This part holds a hobby servo's motor, position sensor and gears between two covers. Sizes in mm from the middle of the servo's base, z up, y toward the output.
- Top cover: 41×19.4 at z 26, with walls 1 thick that go over this part's lip. Bottom cover: z 2.6, with a 0.6 high lip 1.1 inside the outer face.
- Motor: ø16×18, front at z 22.2, y −10.1; boss ø5×1; two M1.6 threads 10 apart across x; pinion ø3.84 to z 25.25.
- Sensor: 11 square, 4.8 high, top at z 19.5, y 10; collar ø5×2.6; shaft ø3.5, up to z 33.5 in the output gear.
- Board: z 3.4–4.2, y −18.6 to 17.6; 16.4 wide, 9.8 between the screws.
- Pins: ø1.5 at y −1.1 from z 21.7; ø1.2 at y −10.1 from z 26.2.
- First gear: ø15.4, from z 23.8 on the ø1.5 pin, fitted from above.
- Second gear: leaves a ø6.8 hollow round the ø1.2 pin up to z 28.4.
- Output gear: bore ø5.4, z 27.1–30.3, y 10; 69 N sideways.
- Screws: ø2 at x ±7.3, y ±17.7.
- Lead seal: rubber neck 6.2×3.4, squeezed to 6×3 at z 3.7, output end.
- 100,000 yearly.

Gears load from above, and motor and sensor from below, so this is a tube with a deck across it, injection moulded and cored from both sides. PBT-GF30 is stiff and takes up little water, which keeps the gear centres true.

The deck is 1.2 thick with its underside at z 22.2, where the motor bolts up. A hood over the pinion carries the ø1.2 pin. It is cut back on one side so that the first gear drops past it. Both pins are pressed about 2 deep into six-sided sockets 0.03 undersize; the pin crushes the flats instead of splitting the boss.

The output gear runs on a hollow boss of ø5.34, which gives 0.06 play. At its ø5.6 foot, 69 N x 5 mm / 13.4 mm³ is 26 MPa.

Two hooks about 1 thick snap under the sensor with 0.4 of grip. Over their 7.6 length that strains them by 1%. Four tapered posts on the upper lip align the top cover before it meets the pins.

The part in build123d (millimetres):

```python
"""Middle case."""

import functools
import math
from build123d import *

CASE_W, CASE_L = 19.4, 41  # at the upper seam
END_BOW, CORNER_R = 50, 2.2
LOWER_SEAM, UPPER_SEAM = 2.6, 26
DRAFT = 0.6
WALL, ROOF = 1, 1.2
WAIST_IN = 0.25  # what the draft takes off each side between the seams
SEAM_BREAK = 0.12
LIP_W, LIP_PLAY, LIP_H = 0.65, 0.05, 0.7
GUIDE_X, GUIDE_H, GUIDE_LEAN = 3.9, 2.4, 6
SCREW_X, SCREW_Y, CORNER_BOSS_R = 7.3, 17.7, 1.9
SCREW_HOLE = 2.2
MESH_1 = (0.3, 10, 50, 0.4, 20, 0.06)
MESH_4 = (0.6, 11, 26, 0.3, 25, 0.02)
FIT, OUTPUT_FIT = 0.03, 0.06  # across a plastic bore on steel, and across the output gear's bore on its boss, as the gear's nylon swells
OUTPUT_Y = 10
CENTRE_Y = OUTPUT_Y - MESH_4[0] * (MESH_4[1] + MESH_4[2]) / 2
MOTOR_Y = CENTRE_Y - MESH_1[0] * (MESH_1[1] + MESH_1[2]) / 2
END_PLAY = 0.12
PLAY, CRUSH, LEAD_IN = 0.12, 0.045, 0.3  # across a loose seat, the bite of a crush rib, and the chamfer of a bore
DECK_Z = 23.4
DECK_T = 1.2
BLEND = 0.4
FIRST_Z, OUTPUT_Z = 23.8, 27.1
CENTRE_PIN_D = 1.5
CENTRE_PIN_Z = 21.7
SHORT_PIN_D = 1.2
SHORT_PIN_Z = 26.2
PIN_WALL, PIN_BREAK = 0.85, 0.15
PRESS = 0.03  # interference of the two gear pins in their sockets
HOOD_D, HOOD_BORE, HOOD_ROOF, HOOD_TOP, HOOD_MOUTH = 6.3, 4.4, 25.6, 28.3, 1.15
BOSS_D, JOURNAL_D, BOSS_TOP, BOSS_BORE = 5.6, 5.4, 30.2, 3.7
MOTOR_D = 16
MOTOR_Z = DECK_Z - DECK_T
MOTOR_BOSS_D = 5
MOTOR_SCREWS = 10
MOTOR_SCREW_D = 1.6
POT_W, POT_H, POT_Z, POT_COLLAR_D, POT_COLLAR_H = 11, 4.8, 19.5, 5, 2.6
HOOK_W, HOOK_T, HOOK_GRIP, HOOK_NOSE, WINDOW_W = 3, 1, 0.4, 1.6, 1.4
HOOK_Z, KEY_W, KEY_Z, BEAD_R = POT_Z - POT_H - END_PLAY, 7, POT_Z - 1.5, 0.4
EXIT_Z = 3.7
EXIT_W = 6
EXIT_H = 3
BASE = (Align.CENTER, Align.CENTER, Align.MIN)
HANG = (Align.CENTER, Align.CENTER, Align.MAX)
CORNERS = [(sx * SCREW_X, sy * SCREW_Y) for sx in (-1, 1) for sy in (-1, 1)]


def up(z):
    return Plane.XY.offset(z)


def down(z):
    return Plane((0, 0, z), x_dir=(-1, 0, 0), z_dir=(0, 0, -1))


def lean(height, angle=DRAFT):
    return height * math.tan(math.radians(angle))


def drafted(outline, plane, height, angle=DRAFT):
    """A prism whose sides lean in as it leaves its plane."""
    with BuildPart() as prism:
        with BuildSketch(plane):
            add(outline)
        extrude(amount=height, dir=plane.z_dir)
        draft(prism.faces().filter_by(Axis.Z, reverse=True), plane, angle)
    return prism.part


def bowed(width, length, bow, corner=0):
    """A rectangle whose ends bow outward."""
    side = length / 2 - bow + math.sqrt(bow ** 2 - (width / 2) ** 2)
    with BuildSketch() as outline:
        with BuildLine():
            for way in (-1, 1):
                ThreePointArc((-width / 2, way * side), (0, way * length / 2), (width / 2, way * side))
                Line((way * width / 2, -side), (way * width / 2, side))
        make_face()
        if corner:
            fillet(outline.vertices(), corner)
    return outline.sketch


def case_outline(inset=0):
    return bowed(CASE_W - 2 * inset, CASE_L - 2 * inset, END_BOW - inset, CORNER_R - inset)


def corner_blocks(radius):
    """What lies within the radius of a case screw, and outward of it."""
    with BuildSketch() as blocks:
        with GridLocations(2 * SCREW_X + 10, 2 * SCREW_Y + 10, 2, 2):
            RectangleRounded(10 + 2 * radius, 10 + 2 * radius, radius)
    return blocks.sketch


def room_outline(inset, blend=BLEND + 0.2):
    """The inside of the case, between its four screw bosses."""
    with BuildSketch() as room:
        add(bowed(CASE_W - 2 * inset, CASE_L - 2 * inset, END_BOW - inset))
        add(corner_blocks(CORNER_BOSS_R + inset - WALL), mode=Mode.SUBTRACT)
        if blend:
            fillet([v for v in room.vertices() if abs(v.X) > SCREW_X + 0.01 or abs(v.Y) > SCREW_Y + 0.01], blend)
    return room.sketch


def pin_socket(mouth, across, depth):
    """Six-sided, so that the pin crushes the flats and doesn't split the boss."""
    with BuildPart() as socket:
        with BuildSketch(mouth):
            RegularPolygon(across / 2, 6, major_radius=False)
        extrude(amount=depth)
        chamfer(socket.faces().sort_by(Axis(mouth.origin, mouth.z_dir))[-1].edges(), PIN_BREAK - 0.02)
        with Locations(mouth):
            Cone(across / 2 + LEAD_IN, across / 2 - 0.05, LEAD_IN + 0.05, align=BASE)
    return socket.part


def hook_windows():
    """The openings in the deck through which the hooks' ledges are moulded."""
    depth = DECK_Z - HOOK_Z
    with BuildPart() as windows:
        with BuildSketch(down(DECK_Z)):
            with Locations((0, OUTPUT_Y)), GridLocations(POT_W + PLAY + 2 * lean(depth) - WINDOW_W, 0, 2, 1):
                Rectangle(WINDOW_W, HOOK_W + 0.4)
        extrude(amount=depth, taper=DRAFT)
    return windows.part


def pinion_room():
    """The hollow of the hood. Its flats give the mould a plain shut-off in the hood's mouth."""
    with BuildPart() as room:
        with BuildSketch(up(MOTOR_Z)):
            with Locations((0, MOTOR_Y)):
                RegularPolygon(HOOD_BORE / 2, 8, major_radius=False, rotation=22.5)
        extrude(amount=HOOD_ROOF - MOTOR_Z, taper=DRAFT)
    return room.part


def pot_hooks():
    root, ledge = MOTOR_Z, HOOK_Z
    barb, back = POT_W / 2 - HOOK_GRIP, POT_W / 2 + HOOK_T + 0.1
    with BuildPart() as hooks:
        with BuildSketch(down(root)):
            with Locations((0, OUTPUT_Y)):
                Rectangle(2 * back, HOOK_W)
        extrude(amount=root - ledge + HOOK_NOSE, taper=DRAFT)
        with BuildSketch(Plane.XZ):  # the gap between the barbs, with its lead-in
            with BuildLine():
                Polyline((0, root), (barb, root), (barb, ledge - 0.4), (POT_W / 2 + 0.2, ledge - HOOK_NOSE), (0, ledge - HOOK_NOSE))
                mirror(about=Plane.YZ)
            make_face()
        extrude(amount=CASE_L, both=True, mode=Mode.SUBTRACT)
    return hooks.part


def motor_cradle():
    """A curved wall across the case that steadies the motor's can, and closes the socket of the centre pin."""
    height, inner, haunch = 8, MOTOR_D / 2 + 0.1, 0.6
    with BuildPart() as cradle:
        with Locations((0, MOTOR_Y, MOTOR_Z)):
            Cone(inner + WALL - lean(height), inner + WALL, height, align=HANG)
        with Locations((0, CENTRE_Y, MOTOR_Z)):
            Cylinder(CENTRE_PIN_D / 2 + PIN_WALL, MOTOR_Z - CENTRE_PIN_Z + WALL, align=HANG)
        with BuildSketch(down(MOTOR_Z)):
            with Locations((0, MOTOR_Y + 5)):
                Rectangle(CASE_W - 1, WALL)
        extrude(amount=height, taper=DRAFT)
        with BuildSketch(Plane.YZ):
            with Locations((MOTOR_Y, MOTOR_Z)):
                Polygon((0, -height), (inner + lean(height), -height), (inner, -haunch), (inner - haunch, 0), (0, 0), align=None)
        revolve(axis=Axis((0, MOTOR_Y, 0), (0, 0, 1)), mode=Mode.SUBTRACT)
        with BuildSketch(down(MOTOR_Z)):
            with Locations((0, MOTOR_Y + 5 - WALL / 2)):
                Rectangle(CASE_W, CASE_L, align=(Align.CENTER, Align.MIN))
        extrude(amount=height, taper=DRAFT, mode=Mode.INTERSECT)
    return cradle.part


def guide_corners():
    """The four corners in which the lip is thickened into a post."""
    with BuildSketch() as corners:
        with GridLocations(2 * GUIDE_X + 10, 2 * SCREW_Y + 10, 2, 2):
            Rectangle(10, 10)
    return corners.sketch


def deck_outline():
    with BuildSketch() as deck:
        add(room_outline(WALL + LIP_PLAY + LIP_W, 0))
        add(guide_corners(), mode=Mode.SUBTRACT)
    return deck.sketch


@functools.cache
def make_middle_case():
    height, hood_h, key_h = UPPER_SEAM - LOWER_SEAM, HOOD_ROOF + WALL - DECK_Z, MOTOR_Z - KEY_Z
    journal = (JOURNAL_D - OUTPUT_FIT) / 2
    with BuildPart() as case:
        add(drafted(case_outline(), down(UPPER_SEAM), height))
        chamfer(case.edges().group_by(Axis.Z)[0] + case.edges().group_by(Axis.Z)[-1], SEAM_BREAK)
        # Room for motor, potentiometer and board
        add(drafted(room_outline(WAIST_IN + WALL), up(LOWER_SEAM), MOTOR_Z - LOWER_SEAM), mode=Mode.SUBTRACT)
        fillet(case.edges().filter_by_position(Axis.Z, MOTOR_Z - 0.01, MOTOR_Z + 0.01), BLEND - 0.1)
        # Lip for the top cover and sunk gear deck
        with BuildSketch(up(UPPER_SEAM)):
            add(room_outline(WALL + LIP_PLAY))
        extrude(amount=LIP_H)
        add(drafted(deck_outline(), down(UPPER_SEAM + LIP_H), UPPER_SEAM + LIP_H - DECK_Z), mode=Mode.SUBTRACT)
        # Four tapered posts clock the top cover before it meets the pins
        with BuildSketch(mode=Mode.PRIVATE) as posts:
            add(room_outline(WALL + LIP_PLAY))
            add(guide_corners(), mode=Mode.INTERSECT)
        add([drafted(post, up(UPPER_SEAM + LIP_H), GUIDE_H - LIP_H, GUIDE_LEAN) for post in posts.faces()])
        # Motor cradle and screw holes
        add(motor_cradle())
        with Locations((0, MOTOR_Y, MOTOR_Z)), GridLocations(MOTOR_SCREWS, 0, 2, 1):
            Cylinder(MOTOR_SCREW_D / 2 + 0.1, DECK_T, align=BASE, mode=Mode.SUBTRACT)
        # Hood over the motor pinion; it carries the short pin, and is cut back so that the first gear drops straight past it
        with Locations((0, MOTOR_Y, DECK_Z)):
            Cone(HOOD_D / 2, HOOD_D / 2 - lean(hood_h), hood_h, align=BASE)
        with Locations((0, MOTOR_Y, HOOD_ROOF)):
            Cylinder(SHORT_PIN_D / 2 + PIN_WALL, HOOD_TOP - HOOD_ROOF, align=BASE)
        with BuildSketch(down(HOOD_TOP)):
            with Locations((0, MOTOR_Y + HOOD_MOUTH)):
                Rectangle(2 * HOOD_D, HOOD_D / 2, align=(Align.CENTER, Align.MIN))
        extrude(amount=HOOD_TOP - DECK_Z, taper=DRAFT, mode=Mode.SUBTRACT)
        add(pinion_room(), mode=Mode.SUBTRACT)
        with Locations((0, MOTOR_Y, MOTOR_Z)):
            Cylinder((MOTOR_BOSS_D + FIT) / 2, DECK_T, align=BASE, mode=Mode.SUBTRACT)
            Cone(MOTOR_BOSS_D / 2 + 0.35, MOTOR_BOSS_D / 2, 0.35, align=BASE, mode=Mode.SUBTRACT)
        # Sockets into which the two gear pins are pressed
        with Locations((0, CENTRE_Y, DECK_Z)):
            Cylinder(CENTRE_PIN_D / 2 + PIN_WALL, FIRST_Z - END_PLAY - DECK_Z, align=BASE)
        for y, pin, floor, mouth in ((CENTRE_Y, CENTRE_PIN_D, CENTRE_PIN_Z, FIRST_Z - END_PLAY), (MOTOR_Y, SHORT_PIN_D, SHORT_PIN_Z, HOOD_TOP)):
            add(pin_socket(Plane((0, y, mouth), x_dir=(-1, 0, 0), z_dir=(0, 0, -1)), pin - PRESS, mouth - floor), mode=Mode.SUBTRACT)
        # Hollow boss that carries the output gear, with the potentiometer's seat under it
        with BuildSketch(Plane.YZ):
            with Locations((OUTPUT_Y, 0)):
                Polygon((0, POT_Z), (POT_COLLAR_D / 2 + ROOF, POT_Z), (POT_COLLAR_D / 2 + ROOF, DECK_Z), (BOSS_D / 2 + 0.2, DECK_Z), (BOSS_D / 2, DECK_Z + 0.2),
                        (journal, OUTPUT_Z), (journal, BOSS_TOP - LEAD_IN), (journal - 0.15, BOSS_TOP), (0, BOSS_TOP), align=None)
        revolve(axis=Axis((0, OUTPUT_Y, 0), (0, 0, 1)))
        with Locations((0, OUTPUT_Y, POT_Z)):
            Cone(BOSS_BORE / 2 + lean(BOSS_TOP - POT_Z), BOSS_BORE / 2, BOSS_TOP - POT_Z, align=BASE, mode=Mode.SUBTRACT)
            Cylinder((POT_COLLAR_D + PLAY) / 2, POT_COLLAR_H + END_PLAY, align=BASE, mode=Mode.SUBTRACT)
            Cone(POT_COLLAR_D / 2 + 0.35, POT_COLLAR_D / 2, 0.35, align=BASE, mode=Mode.SUBTRACT)
        # Two walls with crush ribs key the potentiometer without play, and two hooks hold it up
        with BuildSketch(down(MOTOR_Z)):
            with Locations((0, OUTPUT_Y)), GridLocations(0, POT_W + 2 * PLAY + WALL, 1, 2):
                Rectangle(KEY_W, WALL)
        extrude(amount=key_h, taper=DRAFT)
        with Locations((0, OUTPUT_Y, KEY_Z)), GridLocations(KEY_W - 2, POT_W + 2 * (BEAD_R - CRUSH), 2, 2):
            Cone(BEAD_R - lean(POT_Z - KEY_Z), BEAD_R + lean(MOTOR_Z - POT_Z), key_h, align=BASE)
        add(pot_hooks())
        add(hook_windows(), mode=Mode.SUBTRACT)
        # Screw holes, cored from both ends
        with Locations(*[(x, y, LOWER_SEAM + height / 2) for x, y in CORNERS]):
            Cone(SCREW_HOLE / 2, SCREW_HOLE / 2 + lean(height / 2), height / 2, align=BASE, mode=Mode.SUBTRACT)
            Cone(SCREW_HOLE / 2 + lean(height / 2), SCREW_HOLE / 2, height / 2, align=HANG, mode=Mode.SUBTRACT)
        # Notch for the grommet
        with Locations((0, CASE_L / 2, EXIT_Z)):
            Box(EXIT_W, 4, EXIT_H, mode=Mode.SUBTRACT)
    return case.part


result = make_middle_case()
```
